Customers bolt their own servo to a rotary table, and this piece holds it: 60 mm square, pilot 50 mm, four M4 on a 70 mm circle. Heights start at the bearing block below, which has a 47.98 mm collar 4.5 mm high and four M4 threads on 31 x 51 mm. The motor's face must lie at 22 mm for its shaft to reach the socket. Inside, a 39 mm shaft clamp turns between 5 and 15 mm; its screw lies across the shaft at 10 mm height, 14 mm off the axis. The customer tightens that screw with a key from outside, after the motor is on, from whichever side is free. Dust stays out (IP50), peak motor torque is 3.8 N m, and 800 are needed yearly.

The piece is a spacer with two registers, so it is milled from square 6061-T6 bar and anodised. The motor's face and pilot are then cut bright, so the coating doesn't disturb their fit.

A 48 mm bore fits the collar below and leaves 4.5 mm round the clamp. At the top it opens to the 50 mm pilot, 5 mm deep. The flange's own M4 screws are sunk 10 mm, so the motor sits flat over them.

Two holes in opposite sides, 10 mm up and 14 mm off centre, line up with the clamp's screw; either one will do. Set screws M8 close them against dust. The wall is 10.5 mm thick on the holes' centre lines, and the thread stops after 9.5 mm, so a plug can't be wound in as far as the turning clamp.

The model, in build123d:

```python
"""Motor flange."""

from math import cos, radians, sin, tan
from build123d import *

EDGE = 0.3  # broken edges
LEAD_IN = 0.5  # mouths of seats, ends of spigots
DRILL_POINT = 140
PITCH = {2.5: 0.45, 3: 0.5, 4: 0.7, 5: 0.8, 8: 1.25}
TAP_DRILL = {2.5: 2.05, 3: 2.5, 4: 3.3, 5: 4.2, 8: 6.8}
CLEARANCE = {3: 3.4, 4: 4.5, 5: 5.5}
COUNTERBORE = {3: 6, 4: 7.4, 5: 9.2}
HOUSING_Z, HOUSING_H = 15, 24
PAD_H = 0.5
BACK = HOUSING_H - PAD_H  # the housing's face under the bearing block
BLOCK, BLOCK_R, BLOCK_H = 60, 4, 20.5
BLOCK_Z = HOUSING_Z + BACK
FLANGE_H, FLANGE_BORE = 22, 48
FLANGE_Z = BLOCK_Z + BLOCK_H
PILOT_D, PILOT_DEPTH = 50, 5
MOTOR_CIRCLE = 70
MOTOR_M = 4
MOTOR_THREAD = 8
FLANGE_SPAN = (31, 51)
FLANGE_M = 4
FLANGE_GRIP = 12
ACCESS_M = 8
ACCESS_THREAD = 9.5  # ends inside the wall, so that a plug can't work its way in to the clamp
CLAMP_H = 10
CLAMP_Z = 64
CLAMP_SCREW_AT = 14
ACCESS_Z = CLAMP_Z + CLAMP_H / 2 - FLANGE_Z
DOWN = (Align.CENTER, Align.CENTER, Align.MAX)


def polar(radius, angle):
    return radius * cos(radians(angle)), radius * sin(radians(angle))


def on_circle(diameter, count, start=0):
    return [polar(diameter / 2, start + k * 360 / count) for k in range(count)]


def corners(x_span, y_span, x=0):
    return [(x + i * x_span / 2, j * y_span / 2) for i, j in ((1, 1), (-1, 1), (-1, -1), (1, -1))]


def upward(points, z):
    """Places for holes in a face that looks up."""
    return [Pos(x, y, z) for x, y in points]


def downward(points, z):
    """Places for holes in a face that looks down."""
    return [Pos(x, y, z) * Rot(180, 0, 0) for x, y in points]


def drilled_depth(size, thread):
    """The tap drill goes two and a half pitches deeper than the thread."""
    return round(thread + 2.5 * PITCH[size], 1)


def hole(diameter, depth, mouth=0):
    Cylinder(diameter / 2, depth, align=DOWN, mode=Mode.SUBTRACT)
    if mouth:
        Cone(diameter / 2, diameter / 2 + mouth, mouth, align=DOWN, mode=Mode.SUBTRACT)


def blind_hole(diameter, depth, mouth=0):
    """It ends in the drill's point."""
    hole(diameter, depth, mouth)
    with Locations((0, 0, -depth)):
        Cone(0, diameter / 2, diameter / 2 / tan(radians(DRILL_POINT / 2)), align=DOWN, mode=Mode.SUBTRACT)


def tapped_hole(size, thread, mouth=EDGE):
    hole(size, thread, mouth)
    blind_hole(TAP_DRILL[size], drilled_depth(size, thread))


FLANGE_HOLES = corners(*FLANGE_SPAN)
MOTOR_TAPS = on_circle(MOTOR_CIRCLE, 4, 45)
ACCESS_TAPS = [Rot(0, 0, angle) * Pos(BLOCK / 2, CLAMP_SCREW_AT, ACCESS_Z) * Rot(0, 90, 0) for angle in (180, 0)]

with BuildPart() as flange:
    with BuildSketch():
        RectangleRounded(BLOCK, BLOCK, BLOCK_R)
    extrude(amount=FLANGE_H)
    chamfer(flange.edges().filter_by(Plane.XY), EDGE)
    with Locations(downward([(0, 0)], 0)):
        hole(FLANGE_BORE, FLANGE_H, LEAD_IN)

    # motor face of a 60 frame servo
    with Locations((0, 0, FLANGE_H)):
        hole(PILOT_D, PILOT_DEPTH, EDGE)
    with Locations(upward(MOTOR_TAPS, FLANGE_H)):
        tapped_hole(MOTOR_M, MOTOR_THREAD)

    with Locations(upward(FLANGE_HOLES, FLANGE_H)):
        hole(CLEARANCE[FLANGE_M], FLANGE_H)
        hole(COUNTERBORE[FLANGE_M], FLANGE_H - FLANGE_GRIP)

    # a key reaches the clamp screw through either of these
    with Locations(ACCESS_TAPS):
        hole(ACCESS_M, ACCESS_THREAD)
        hole(TAP_DRILL[ACCESS_M], BLOCK / 2 - CLAMP_SCREW_AT)

result = flange.part
```
